On a robot's front ledge, a worm gearmotor winds a 2 mm cord that raises a hinged frame. Design the drum, one a year.
- Cord: 200 mm of travel in under 6 s, pulling 30 N, with two turns always left on.
- Motor: 0.5 N m running, about 38 rpm loaded, 1.3 N m stalled. Its 6 mm shaft has a flat and stands 18.5 mm out from the motor's face.
- Measured from that face, a bracket and its screw heads fill the first 4.4 mm.
- A bush bored 5.3 mm starts at 26 mm, in line with the shaft, and ends at 36 mm. It can carry the outer end.
- The bracket's foot lies 18 mm below the shaft's axis.
- The cord leaves upward.

Pull and speed bracket the diameter: 30 N from 0.5 N m allows at most 16.7 mm of radius. A 20 mm core puts the cord at 11 mm, so 200 mm takes 2.9 turns, about 4.6 s. The flanges are 34 mm, which leaves 1 mm over the foot.

Between the flanges are 14 mm. The wound cord, 5.25 turns at 2.2 mm plus its own 2 mm, needs 13.6, so it lies in one layer with 0.4 mm to spare. The bore is 14 mm deep, and the motor's shaft fills it to 13.5, under all of the cord's working travel. An M4 set screw, sunk in the core, bears on the flat.

A 5 mm journal runs in the bush, so the gearbox doesn't carry the pull alone. At stall it takes up to 55 N, about 25 MPa at its shoulder.

It is turned from 6061-T6 bar, journal and flanges in one setting, then turned round, clocked true on a flange, drilled and reamed, so bore and journal stay in line. The cord is knotted behind a 2.2 mm hole in the outer flange.

The model, in FreeCAD:

```python
"""Hook drum. z = 0 is its end at the motor, 5 mm out from the motor's face, and z runs along the shaft toward the bush.
The motor's shaft runs under the whole of the cord's travel, and the journal turns in the bush."""

import FreeCAD as App
import Part
from FreeCAD import Vector

WALL_T = 9
BOX_FRONT = 95
WINCH_SHAFT_D = 6
DRUM_D = 20
FLANGE_D = 34
FLANGE_T = 2
DRUM_W = 14
DRUM_L, KNOT_HOLE_D = DRUM_W + 2 * FLANGE_T, 2.2
HOOK_WINCH_X = 122
HOOK_DRUM_GAP = 5
HOOK_DRUM_BORE_L, HOOK_DRUM_SCREW, HOOK_DRUM_BOSS = 14, 8, (8, 2.5)
HOOK_DRUM_L = HOOK_WINCH_X - HOOK_DRUM_GAP - BOX_FRONT + WALL_T
FRAME_D = 5


def drum():
    spool = Part.makeCylinder(DRUM_D / 2, DRUM_L)
    for z in (0, DRUM_L - FLANGE_T):
        spool = spool.fuse(Part.makeCylinder(FLANGE_D / 2, FLANGE_T, Vector(0, 0, z)))
    knot_hole = Part.makeCylinder(
        KNOT_HOLE_D / 2, FLANGE_T, Vector(0, -DRUM_D / 2 - 1.4, DRUM_L - FLANGE_T)
    )
    return spool.removeSplitter().cut(knot_hole)  # the cord is knotted behind this hole


spool = drum()
spool = spool.fuse(Part.makeCylinder(HOOK_DRUM_BOSS[0] / 2, DRUM_L + HOOK_DRUM_BOSS[1]))
spool = spool.fuse(Part.makeCylinder(FRAME_D / 2, HOOK_DRUM_L)).removeSplitter()
end = [e for e in spool.Edges if e.CenterOfMass.z > HOOK_DRUM_L - 0.01]
spool = spool.makeChamfer(0.5, end)
spool = spool.cut(Part.makeCylinder(WINCH_SHAFT_D / 2, HOOK_DRUM_BORE_L))
spool = spool.cut(
    Part.makeCylinder(4 / 2, DRUM_D / 2, Vector(0, 0, HOOK_DRUM_SCREW), Vector(0, 1, 0))
)  # M4

result = spool
Part.show(result)
```
